Two sheet-metal doors of about 4 kg each close the front of a cabinet and turn on 6 mm grooved pins pressed in from above and below, through 7 mm holes in the sheet. The cabinet's floor and lid are only 2 mm thick, too thin to hold a pin, so each needs a stiff edge inside: 120 pieces a year. From the middle of the front, the pins are at ±604.8 mm and 10 mm back. The pins are 26 mm long, end flush with the sheet's inner face, cross a gap of 1.6 mm to the door and must enter it by about 8 mm. The straight front is 1,244 mm wide between bevelled corners.

One bar along the whole front holds both pins and stiffens the thin edge between them. I saw it from 20 x 16 mm flat bar in S235, 1,229.6 mm long, which keeps it 7 mm clear of each bevel.

The 16 mm height comes from the pin: 26 mm less the 1.6 mm gap and 8.4 mm in the door. The 20 mm depth puts the hole on the bar's centre line, 10 mm behind the front, with 7 mm of steel round it.

The two 6 mm holes are drilled through the bar in a jig after it is welded in, by way of the 7 mm holes in the sheet, which are too wide to guide the drill; grooved pins need no reaming. Drilled before, they would move with the weld's shrinkage and the doors would bind. The end edges are broken by 0.3 mm, and the bar is powder-coated with the cabinet, its pin holes plugged so that the coat doesn't narrow them.

The model, in build123d:

```python
"""Door sill. The origin is the bar's middle, 10 mm behind the cabinet's front; x runs to the back, y up and z along the front."""

from build123d import *

EDGE_BREAK = 0.3  # on the edges of the two sawn ends
SILL = (20, 16)
DOOR_GAP = 1.6
DOOR_W = 614
DOOR_PIVOT = 10
DOOR_PIVOT_X = DOOR_GAP / 2 + DOOR_W - DOOR_PIVOT
SILL_L = 2 * (DOOR_GAP / 2 + DOOR_W)
UP = (Align.CENTER, Align.CENTER, Align.MIN)
Y = Vector(0, 1, 0)
SIDES = (-1, 1)
SILL_HOLES = [((0, SILL[1] / 2, side * DOOR_PIVOT_X), -Y, 6, SILL[1]) for side in SIDES]


def drill(holes):
    """Cuts holes (mouth, direction, diameter, depth) into the part that is being built."""
    for at, way, d, depth in holes:
        with Locations(Plane(Vector(at) - Vector(way), z_dir=way)):
            Cylinder(d / 2, depth + 1, align=UP, mode=Mode.SUBTRACT)


def flat_bar(w, h, length, holes=(), align=UP):
    with BuildPart() as bar:
        Box(w, h, length, align=align)
        chamfer(bar.faces().filter_by(Plane.XY).edges(), EDGE_BREAK)
        drill(holes)
    return bar.part


result = flat_bar(*SILL, SILL_L, SILL_HOLES, Align.CENTER)
```
